Six tubes are pipetted upright and then spun at 4,000 rpm, each in a bucket that hangs from this rotor and swings out to horizontal. Measured from the spin axis and the motor shaft's shoulder, the bucket pivots lie at 32.5 mm radius and 12 mm height, the shaft is 8 mm with a 2 mm key and ends 15.5 mm up, and an M4 thumb screw with a 14 mm washer clamps from above. A bucket is 12 mm in diameter with 3 mm trunnions 18 mm over their ends, hangs 20 mm below its pivot while its tube stands 12 mm above, lifts out upward, and pulls with an estimated 28 N (4 g at 40 mm); the bowl's inside radius is 57 mm, 70% alcohol is used for cleaning, and 600 rotors are needed a year.

The rotor must let six buckets swing freely, stop them in two positions, and run true. It is milled from 6061 aluminium, broached for the key, balanced and anodised.

The disc is 83 mm in diameter and 16 mm thick, 0.5 mm more than the shaft's length, so the screw clamps the rotor and not the shaft. Each pocket is 12.6 mm wide and open at the rim. A ledge in it lies 6 mm inward of the pivot and 6 mm below it. The 12 mm bucket rests against its side when hanging and on its top when swung out. Above the ledge the pocket runs 15 mm inward, which clears the tube's end.

The trunnions drop into slots 3.1 mm wide, open at the top. At least 6 mm of metal outside each slot takes half the bucket's 28 N. The keyway points between two pockets.

CAD program (build123d, mm):

```python
"""Recovery rotor. It spins about Z, and the motor shaft's shoulder lies at z = 140."""

from build123d import *

CUT = Mode.SUBTRACT
RIGHT = (1, 0, 0)
REAR = (0, 1, 0)
UP = (0, 0, 1)
KEY_W = 2
KEY_TO = 5
SWING_Z, ROTOR_Z, ROTOR_TOP = 152, 140, 156
TUBE_R = 32.5
TUBE_LEDGE = 6
TUBE_SEATS = [Rot(0, 0, 30 + 60 * k) * Pos(TUBE_R, 0, SWING_Z) for k in range(6)]


def rect(u0, u1, v0, v1, r=0):
    with BuildSketch() as s, Locations(((u0 + u1) / 2, (v0 + v1) / 2)):
        RectangleRounded(abs(u1 - u0), abs(v1 - v0), r) if r else Rectangle(abs(u1 - u0), abs(v1 - v0))
    return s.sketch


def pads(w, h, r=0, at=((0, 0),)):
    with BuildSketch() as s, Locations(*at):
        RectangleRounded(w, h, r) if r else Rectangle(w, h)
    return s.sketch


def discs(d, at=((0, 0),)):
    with BuildSketch() as s, Locations(*at):
        Circle(d / 2)
    return s.sketch


def prism(sketch, axis, start, end, mode=Mode.ADD):
    """Extrudes a sketch, drawn in (y, z), (x, z) or (x, y), along X, Y or Z."""
    plane, way = {"X": (Plane.YZ, RIGHT), "Y": (Plane.XZ, REAR), "Z": (Plane.XY, UP)}[axis]
    return extrude(Pos(Vector(way) * min(start, end)) * (plane * sketch), abs(end - start), dir=way, mode=mode)


d = 83
seats = TUBE_SEATS
pocket = Pos(0, 0, -TUBE_LEDGE) * rect(-15, 20, -6.3, 6.3, 3.2)
window = rect(-TUBE_LEDGE, 20, -6.3, 6.3, 3.2)
pin = 3
span = 21

with BuildPart() as p:
    prism(discs(d) - discs(8) - rect(0, KEY_TO, -KEY_W / 2, KEY_W / 2), "Z", ROTOR_Z, ROTOR_TOP)
    for seat in seats:
        extrude(seat * pocket, 20, mode=CUT)
        extrude(seat * window, 20, both=True, mode=CUT)
        extrude(seat * Pos(0, 0, -pin / 2) * pads(pin + 0.1, span, pin / 2 - 0.2), 20, mode=CUT)

result = p.part
```
